Between a stepper motor's magnet rotor and its front bearing, something has to keep the distance. On a journal of 8.005 mm, measured from the bearing's rear face, the rotor starts at 2.5 mm; the bearing's inner ring is 12.5 mm across, and its outer ring and shield must not be touched. A preload of 40 N passes through the part while it turns with the shaft at up to 1,000 rpm. The stacks of sheets vary in length, so the 2.5 mm is the middle of a range of 2.1 to 2.9 from which the fitter picks at assembly. One goes into each of 10,000 motors a year.

This is a plain bush, turned from brass bar. Brass is not magnetic, so it doesn't lead the rotor's flux into the bearing, as a steel bush would.

The bore of 8.1 mm slides over the journal with about 0.1 mm of play, helped by chamfers of 0.3 mm at both ends. The outside is 11 mm, which stays 0.75 mm inside the edge of the inner ring. Between the chamfers, 29 mm² of face carry the 40 N at 1.4 MPa, so strength decides nothing here.

The length is 2.5 mm. The other lengths differ only in the cut-off, so turning makes them all with the same tools. Edges of 0.2 mm on the outside leave no burr that could hold the faces apart.

CAD program (CadQuery, mm):

```python
"""Rotor spacer. ."""

import cadquery as cq

SHIELD_L = 11
LEAD_IN = 0.3
SPIGOT_L = 1.5
FRONT_SEAT_DEPTH = 7.6
ROTOR_CLEAR = 1  # between the rotor and the boss that holds the front bearing
END_PLAY = 0.3  # how far a pull past the preload moves the shaft, until the spring washer in front of the bearing lies flat
BEARING_W = 7
SPACER_D, SPACER_BORE, SPACER_EDGE = 11, 8.1, 0.2  # the middle one of five lengths, 0.2 apart, that take up the stacks' tolerance
WAVE_T = 0.3
WAVE_ROOM = WAVE_T + END_PLAY
FRONT_BEARING_Z = SHIELD_L - FRONT_SEAT_DEPTH + WAVE_ROOM
ROTOR_Z = SHIELD_L + SPIGOT_L + ROTOR_CLEAR
SPACER_L = ROTOR_Z - FRONT_BEARING_Z - BEARING_W


def bush(bore, d, length, inner, outer):
    """A bush, chamfered at both ends."""
    return (
        cq.Workplane("XY")
        .circle(d / 2)
        .circle(bore / 2)
        .extrude(length)
        .edges("%CIRCLE")
        .edges(cq.selectors.RadiusNthSelector(0))
        .chamfer(inner)
        .edges("%CIRCLE")
        .edges(cq.selectors.RadiusNthSelector(-1))
        .chamfer(outer)
    )


result = bush(SPACER_BORE, SPACER_D, SPACER_L, LEAD_IN, SPACER_EDGE)
```
